A benchtop vacuum oven has a hot stainless chamber inside a cool steel cabinet. The chamber's front end is fixed to the cabinet; this part carries the rear end.

- Chamber's flat back plate: two M4 studs, 30 mm either side of centre and 158.8 mm above the floor bearer. The plate's lower edge is 131.8 mm above the bearer.
- Floor bearer: two M4 screw points, 150 mm either side of centre and 10 mm behind the back plate's face.
- Load: about 210 N downward, half the weight of 43 kg of chamber, insulation and samples.
- The back plate reaches 220 °C and moves about 1.4 mm rearward as the chamber heats. The bearer stays near 50 °C.
- Little heat may reach the floor.
- Room behind the back plate: 342 mm wide, 64 mm deep.
- It is fitted from behind, with the chamber already in place.
- 400 a year.

The leg has to be stiff downward, soft rearward and a poor path for heat. One piece of 1.2 mm 304 stainless sheet, laser-cut and folded once, does all three.

The upright bends as the chamber lengthens. It lies against the back plate down to the plate's lower edge, so only the 132 mm below that is free to bend. At the mean width there, 12EIδ/L³ gives only about 50 N for 1.4 mm. Downward, even over the full 159 mm to the studs, a strip no wider than the leg is at the studs would buckle at π²EI/L² = 1 kN, against 210 N.

The foot is 330 mm wide to reach its two screws. From 20 mm above the bearer the upright narrows to 80 mm at the top, just enough to hold the two studs. Heat flow from the back plate's lower edge is then about 16 W/m·K × 0.235 m × 0.0012 m × 170 K / 0.132 m = 6 W. A full-width plate would pass 1.4 times that.

The 20 mm foot points rearward, where a screwdriver reaches it. Its holes are 5.5 mm for M4 screws, so it can shift to meet the chamber's back.

CAD program (build123d, mm):

```python
"""Chamber leg. Narrow at the chamber, so that little heat runs down it"""

from build123d import *

UP = (0, 0, 1)
CUT = Mode.SUBTRACT
BASE_Z = 18
SHEET = 1.2
LIP = 20
FLOOR_Z = BASE_Z + SHEET
CLEAR_M4 = 4.5
BEARER_T = 2
LEG_W, LEG_STUD_XS, LEG_STUD_Z, LEG_SCREW_XS = 330, (-30, 30), 180, (-150, 150)
LEG_Z = FLOOR_Z + BEARER_T


def folded(plane, corners, start, end, t=SHEET, r=None):
    """Bent sheet: its outside corners, anticlockwise in the plane, extruded from start to end."""
    outside = [Vector(p) for p in corners]
    normals = [Vector(UP).cross(b - a).normalized() for a, b in zip(outside, outside[1:])]
    inside = [p + (m + n) * t / (1 + m.dot(n)) for p, m, n in zip(outside, normals[:1] + normals, normals + normals[-1:])]
    with BuildPart(mode=Mode.PRIVATE) as sheet:
        prism(plane, outside + inside[::-1], start, end)
        for points, radius in ((inside, r or t), (outside, (r or t) + t)):
            middles = [plane.offset((start + end) / 2).from_local_coords(p) for p in points[1:-1]]
            fillet([e for e in sheet.edges() if e.center() in middles], radius)
    add(sheet.part)


def prism(plane, corners, start, end, mode=Mode.ADD):
    with BuildSketch(plane.offset(start)) as section:
        Polygon(*corners, align=None)
    extrude(section.sketch, end - start, dir=plane.z_dir, mode=mode)


def holes(plane, places, d, reach=2 * SHEET):
    with BuildSketch(plane) as pattern:
        with Locations(*places):
            Circle(d / 2)
    extrude(pattern.sketch, reach, both=True, mode=CUT)


stud, neck = LEG_STUD_Z - LEG_Z, LEG_STUD_XS[1] + LIP / 2
top = stud + LIP / 2
with BuildPart() as leg:
    folded(Plane.YZ, [(0, top), (0, 0), (LIP, 0)], -LEG_W / 2, LEG_W / 2)
    for s in (-1, 1):
        prism(Plane.XZ, [(s * neck, top), (s * LEG_W / 2, LIP), (s * LEG_W / 2, top)], -SHEET, 0, CUT)
    holes(Plane.XZ, [(x, stud) for x in LEG_STUD_XS], CLEAR_M4)
    holes(Plane.XY, [(x, LIP / 2) for x in LEG_SCREW_XS], CLEAR_M4 + 1)

result = leg.part
```
